- The turning core of a cabinet door's lock: the user's 3 mm double-bit key turns it by 90°, and it turns a crank behind the door.
- Datum: the door's outer face. A housing stands 12 mm out from it, with an 8 mm bore that widens to 14.5 mm from 3 mm outward. The door is 2 mm thick with an 8.5 mm hole.
- The key fits a 3 mm pin with two bits, 10 mm across, 2 mm thick and 3 mm long. Nothing may stand out of the housing.
- The crank is 3 mm thick and starts 2.7 mm behind the datum. Its hole is 8.1 mm round with two flats 6.15 mm apart. An M4 screw must clamp it. An M8 wave washer round the shank, between the door and the crank, draws the insert inward.
- Torque: the crank pushes a lock bar with 100 N on a 13 mm arm, so 1.3 N m.
- Dust and oil mist outside; 300 a year.

One piece passes the key's torque of 1.3 N m straight to the crank. Nearly all of it is round, so it is turned and tapped from 11SMnPb30, a free-cutting steel. The bits and the flats are milled afterwards, and it is zinc plated.

- **Key end:** a 3 mm pin with bits 10 x 2 mm. The pin's tip stays 0.5 mm inside the housing.
- **Head:** 14 mm in the 14.5 mm well and 4 mm thick. It rests on the well's floor, so the insert cannot be pushed in or pulled through.
- **Shank:** 7.9 mm in the 8 mm bore.
- **Flats:** 6 mm apart and 2.8 mm long. The crank is 3 mm thick, so the screw's head presses on the crank and not on the insert's end.
- **Thread:** M4, 9 mm deep. It leaves 1 mm of wall at the flats, and the drilled hole stops 2 mm short of the head's front.

CAD program (build123d, mm):

```python
"""Key insert. For a 3 mm double-bit key; two flats drive the crank."""

from build123d import *

KEY_BORE = 8
KEY_WELL = 14.5
KEY_SEAT = 3
KEY_TIP, KEY_FACE, KEY_END, KEY_FLATS, CRANK_Z = -11.5, -7, 5.5, 6, 2.7  # along the key insert
KEY_PIN, KEY_BLADE = 3, (10, 2, 3)  # 3 mm double bit
KEY_THREAD, KEY_CORE = 9, 10.5  # depths of the M4 thread and of its drilled hole
CUT = Mode.SUBTRACT
PLANES = {"X": Plane.YZ, "Y": Plane.XZ, "Z": Plane.XY}
X, Y, Z = Vector(1, 0, 0), Vector(0, 1, 0), Vector(0, 0, 1)
AXES = {"X": X, "Y": Y, "Z": Z}
ORIGIN = [(0, 0)]
BOTH = (-1, 1)


def rounds(points, d):
    with BuildSketch() as sketch:
        with Locations(*points):
            Circle(d / 2)
    return sketch.sketch


def oblongs(points, w, h, r=0):
    with BuildSketch() as sketch:
        with Locations(*points):
            RectangleRounded(w, h, r) if r else Rectangle(w, h)
    return sketch.sketch


def outline(points):
    with BuildSketch() as sketch:
        with BuildLine():
            Polyline(*points, close=True)
        make_face()
    return sketch.sketch


def prism(axis, sketch, start, end, mode=Mode.ADD):
    """Extrudes a sketch along an axis. It lies on the other two: X: y, z; Y: x, z; Z: x, y."""
    return extrude((Pos(AXES[axis] * start) * PLANES[axis].location * sketch).faces(), end - start, AXES[axis], mode=mode)


def holes(axis, points, d, start, end):
    prism(axis, rounds(points, d), start, end, CUT)


def turned(profile, mode=Mode.ADD, at=(0, 0)):
    """Revolves a profile of (radius, z) about an axis along z."""
    revolve((Pos(*at) * Plane.XZ.location * outline(profile)).faces(), Axis((*at, 0), Z), mode=mode)


pin, head, shank = KEY_PIN / 2, KEY_WELL / 2 - 0.25, KEY_BORE / 2 - 0.05
with BuildPart() as part:
    turned([(0, KEY_TIP), (pin, KEY_TIP), (pin, KEY_FACE), (head, KEY_FACE), (head, -KEY_SEAT), (shank, -KEY_SEAT), (shank, KEY_END - 0.4), (shank - 0.4, KEY_END), (0, KEY_END)])
    prism("Z", oblongs(ORIGIN, *KEY_BLADE[:2]), KEY_FACE - KEY_BLADE[2], KEY_FACE)
    prism("Z", oblongs([(0, s * (KEY_FLATS / 2 + 1)) for s in BOTH], 10, 2), CRANK_Z, KEY_END, CUT)
    holes("Z", ORIGIN, 4, KEY_END - KEY_THREAD, KEY_END)
    holes("Z", ORIGIN, 3.3, KEY_END - KEY_CORE, KEY_END)

result = part.part
```
